- Houses a robot's touchscreen, its computer board and a camera that watches the floor.
- Datum: middle of the screen's glass; x across, y up the screen, z out of it. The screen leans back 36°.
- Screen: glass 217 × 136 mm at z = 0 in a black frame 286 × 191 × 2 mm; body 231 × 150 mm, back to z = -7. A strap behind it ends at the upper and lower walls, in M3 threads at x = 0, z = -16.5.
- Steel seat: plane z = -51, M4 nuts at x = ±70, y = -20 and 32; leads come through a 76 × 18 mm slot at y = -20.
- Board: holes 92 × 64 mm apart, centred at y = 32, seated at z = -30.
- Camera: lens at y = -78, z = -30.5, looking down past the chin; bracket screws at x = ±22, y = -44, z = -16.
- The column's curved neck lies behind, its face at z = -41.5 in the middle. An opening in it, 168 mm wide and clear from y = -34 to 46, gives access to the seat.
- Load: a 150 N push, 121 N toward the seat and 88 N up the screen.
- 1,000 a year.

The head is a deep tray in white ABS, injection-moulded, 292 × 197 mm. That leaves a narrow white edge round the black frame, which drops into a 2 mm recess. Twelve thin ribs behind the frame keep it from bending under a finger.

The push mostly presses the head onto its seat. Four wells, 15 mm across outside, carry it there. Each has a 3 mm floor clamped by an M4 screw driven from the front before the screen goes in.

Behind the first 22 mm the walls taper inward, and the back is hollowed to follow the neck with a 0.4 mm gap. The side walls are 3.5 mm thick over those 22 mm, and about 3 mm where they taper.

Bosses for board and camera bracket, the slot for the leads and the camera's window in the chin all run along the tool's opening direction. Only the two 3.4 mm holes for the screen's strap lie across it. A jig drills them, which is cheaper than two slides at this volume.

The part in CadQuery (millimetres):

```python
"""Head."""

import math
import cadquery as cq

WALL = 3
SEAM = 0.4
DRAFT = 1.5
SMALL_BOSS_D, SMALL_PILOT_D = 6, 2.3  # for 2.9 mm tapping screws
WELL_D = 10  # room for a screw's head
CLEAR = {3: 3.4, 4: 4.5, 5: 5.5, 6: 6.6, 8: 9}  # clearance holes
CORNER_X, CORNER_Y, END_BOW = 138, 162, 6
SHOULDER_R, CREASE_R = 89, 8
RIM = dict(cx=149, cy=164, front=0, rear=0)  # where white meets black
RIM_R = 63
RIM_Y = RIM["cy"] + RIM_R
FLANK = (97.5, 214, 40, 34)  # white side of the front column: centre x, y, radius, bevel
NECK_Z, NECK_R, NECK_TILT, NECK_RUN = 1060, 100, 36, 74
ROOF_R, ROOF_TURN = 60, 44
HEAD_Y, HEAD_Z = -247.5, 1188
HEAD = dict(cx=97, cy=49, front=4, rear=4, side=7)
HEAD_ROWS = [(0, 46), (-22, 44.5), (-34, 37), (-50, 20)]  # depth, radius
BEZEL_R, BEZEL_T = 43, 2
HEAD_SEAT, HEAD_SCREWS = 51, [(x, y) for x in (-70, 70) for y in (-20, 32)]
HEAD_SLOT_Y, HEAD_SLOT = -20, (76, 18)  # for the loom
STRAP_Z = -16.5
TABLET_Y, TABLET_Z, TABLET_HOLES = 32, -30, (92, 64)  # the Android board
CHIN_SCREW = (22, -44, -16)
CHIN_WINDOW, CHIN_WINDOW_Y = (72, 20), -82.3


def tan(degrees):
    return math.tan(math.radians(degrees))


def quarters(*spots):
    return [(sx * x, sy * y) for x, y in spots for sx in (1, -1) for sy in (1, -1)]


def both_sides(*spots):
    return [(sx * x, *rest) for x, *rest in spots for sx in (1, -1)]


def plan(r, z=0):
    """Four corner arcs of radius r, joined by bows that leave them at the given angles."""
    cx, cy, end, side = HEAD["cx"], HEAD["cy"], HEAD["front"], HEAD["side"]
    angles = [math.radians(a) for a in (side, (90 + side - end) / 2, 90 - end)]
    (x0, y0), (x1, y1), (x2, y2) = [(cx + r * math.cos(a), cy + r * math.sin(a)) for a in angles]
    x_max = cx + r + cy * tan(side / 2)
    y_max = cy + r + cx * tan(end / 2)
    return (
        cq.Workplane("XY", origin=(0, 0, z))
        .moveTo(x0, y0)
        .threePointArc((x1, y1), (x2, y2))
        .threePointArc((0, y_max), (-x2, y2))
        .threePointArc((-x1, y1), (-x0, y0))
        .threePointArc((-x_max, 0), (-x0, -y0))
        .threePointArc((-x1, -y1), (-x2, -y2))
        .threePointArc((0, -y_max), (x2, -y2))
        .threePointArc((x1, -y1), (x0, -y0))
        .threePointArc((x_max, 0), (x0, y0))
        .close()
    )


def stack(rows):
    """A solid through plans at (height, radius)."""
    return cq.Workplane(obj=cq.Solid.makeLoft([plan(r, z).val() for z, r in rows], True))


def peg(at, way, d, length, draft=0.5):
    """A boss or pin: d across at its seat, widening along way."""
    at, way = cq.Vector(*at), cq.Vector(*way)
    if draft:
        return cq.Solid.makeCone(d / 2, d / 2 + length * tan(draft), length, at, way)
    return cq.Solid.makeCylinder(d / 2, length, at, way)


def pilot(at, way, d, depth):
    """A cored hole for a tapping screw."""
    return peg(at, way, d, depth, -0.55)


UP = (0, 0, 1)
DOWN = (0, 0, -1)

# the axis of the neck's bend, seen from the head
LEAN = math.radians(90 - NECK_TILT)
BACK, RISE = NECK_R - RIM_Y - HEAD_Y, NECK_Z - HEAD_Z
BEND_Y = BACK * math.cos(LEAN) + RISE * math.sin(LEAN)
BEND_Z = RISE * math.cos(LEAN) - BACK * math.sin(LEAN)


def neck(gap):
    """The front column behind the head, grown by gap: its bend, its straight run and its turn into the roof."""
    x, y, r, bevel = FLANK
    s, c = math.sin(math.radians(bevel)), math.cos(math.radians(bevel))
    middle = BEND_Z + NECK_R - RIM_Y  # depth of the column's centre

    # centre of the crease between the bowed front and the bevel
    foot = cq.Vector(x + (r - CREASE_R) * c, middle + y + (r - CREASE_R) * s, 0)
    along = cq.Vector(-s, c, 0)
    centre = cq.Vector(0, middle + CORNER_Y - CORNER_X / tan(END_BOW), 0)
    bow_r = SHOULDER_R + CORNER_X / math.sin(math.radians(END_BOW))
    offset = foot - centre
    lead = offset.dot(along)
    crease = foot + along * (math.sqrt(lead**2 - offset.dot(offset) + (bow_r - CREASE_R) ** 2) - lead)

    out = (crease - centre).normalized()
    side = cq.Vector(c, s, 0)
    round_r = CREASE_R + gap
    p0 = crease + out * round_r
    p1 = crease + (out + side).normalized() * round_r
    p2 = crease + side * round_r
    p3 = foot + side * round_r

    def section(at_y):
        return (
            cq.Workplane("XZ", origin=(0, at_y, 0))
            .moveTo(-p0.x, p0.y)
            .threePointArc((0, centre.y + bow_r + gap), (p0.x, p0.y))
            .threePointArc((p1.x, p1.y), (p2.x, p2.y))
            .lineTo(p3.x, p3.y)
            .lineTo(-p3.x, p3.y)
            .lineTo(-p2.x, p2.y)
            .threePointArc((-p1.x, p1.y), (-p0.x, p0.y))
            .close()
        )

    roof_y, roof_z = BEND_Y + NECK_RUN, BEND_Z + NECK_R - ROOF_R
    return [
        section(roof_y).extrude(NECK_RUN),
        section(BEND_Y).revolve(NECK_TILT, (0, BEND_Z), (1, BEND_Z)),
        section(roof_y).revolve(ROOF_TURN, (0, roof_z), (-1, roof_z)),
    ]


def head_skin(inset=0):
    """The head, solid, with its back shaped to the neck."""
    rows = [(z + inset * (k == len(HEAD_ROWS) - 1), r - inset * (1 + (k > 1) / 6) + inset * (k == len(HEAD_ROWS) - 1)) for k, (z, r) in enumerate(HEAD_ROWS)]
    skin = stack(rows)
    for stretch in neck(SEAM + inset):
        skin = skin.cut(stretch)
    return skin


TABLET_BOSSES = [(x, TABLET_Y + y, TABLET_Z) for x, y in quarters((TABLET_HOLES[0] / 2, TABLET_HOLES[1] / 2))]
CHIN_BOSSES = both_sides(CHIN_SCREW)


def rib(x, y, length, width):
    """A rib under the bezel, thickening toward its root."""
    growth = 2 * HEAD_SEAT * tan(0.5)
    return (
        cq.Workplane("XY", origin=(x, y, -BEZEL_T))
        .rect(length, width)
        .workplane(offset=-HEAD_SEAT)
        .rect(length + growth, width + growth)
        .loft()
    )


def head_room():
    room = head_skin(WALL + 0.5)
    for at in TABLET_BOSSES + CHIN_BOSSES:
        room = room.cut(peg(at, DOWN, SMALL_BOSS_D, 30))
    # ribs under the bezel
    for x, y in quarters((42, 100), (85, 100)):
        room = room.cut(rib(x, y, 2, 34))
    for x, y in quarters((145, 30)):
        room = room.cut(rib(x, y, 34, 2))
    room = room.union(plan(BEZEL_R + 0.3).extrude(-BEZEL_T))
    for at in TABLET_BOSSES + CHIN_BOSSES:
        room = room.union(pilot(at, DOWN, SMALL_PILOT_D, 8.7))
    for x, y in HEAD_SCREWS:
        room = room.union(peg((x, y, WALL - HEAD_SEAT), UP, WELL_D, 20, DRAFT))
        room = room.union(peg((x, y, -HEAD_SEAT), UP, CLEAR[4], WALL, 0))
    return room


def head_slot():
    return (
        cq.Workplane("XY", origin=(0, HEAD_SLOT_Y, -HEAD_SEAT))
        .slot2D(*HEAD_SLOT)
        .extrude(20, taper=-DRAFT)
    )


def chin_window():
    return (
        cq.Workplane("XY", origin=(0, CHIN_WINDOW_Y, -HEAD_SEAT))
        .placeSketch(cq.Sketch().rect(*CHIN_WINDOW).vertices().fillet(4))
        .extrude(HEAD_SEAT + HEAD_ROWS[1][0] + 2, taper=-DRAFT)
    )


def head_moulding():
    head = head_skin()
    for x, y in HEAD_SCREWS:
        head = head.union(peg((x, y, -HEAD_SEAT), UP, WELL_D + 5, 14, DRAFT))
    return head.cut(head_room()).cut(head_slot()).cut(chin_window())


def strap_seat(way):
    """The middle of the head's upper or lower wall, where a screw holds the screen's strap."""
    (_, rim), (depth, waist) = HEAD_ROWS[:2]
    lean = (rim - waist) / -depth
    y = HEAD["cy"] + HEAD["cx"] * tan(HEAD["front"] / 2) + rim + STRAP_Z * lean
    return cq.Plane(origin=(0, way * y, STRAP_Z), xDir=(way, 0, 0), normal=(0, way, -lean))


STRAP_SEATS = [strap_seat(1), strap_seat(-1)]

head = head_moulding()
for seat in STRAP_SEATS:
    head = head.cut(cq.Workplane(seat).circle(CLEAR[3] / 2).extrude(-(WALL + 1)))

result = head
```
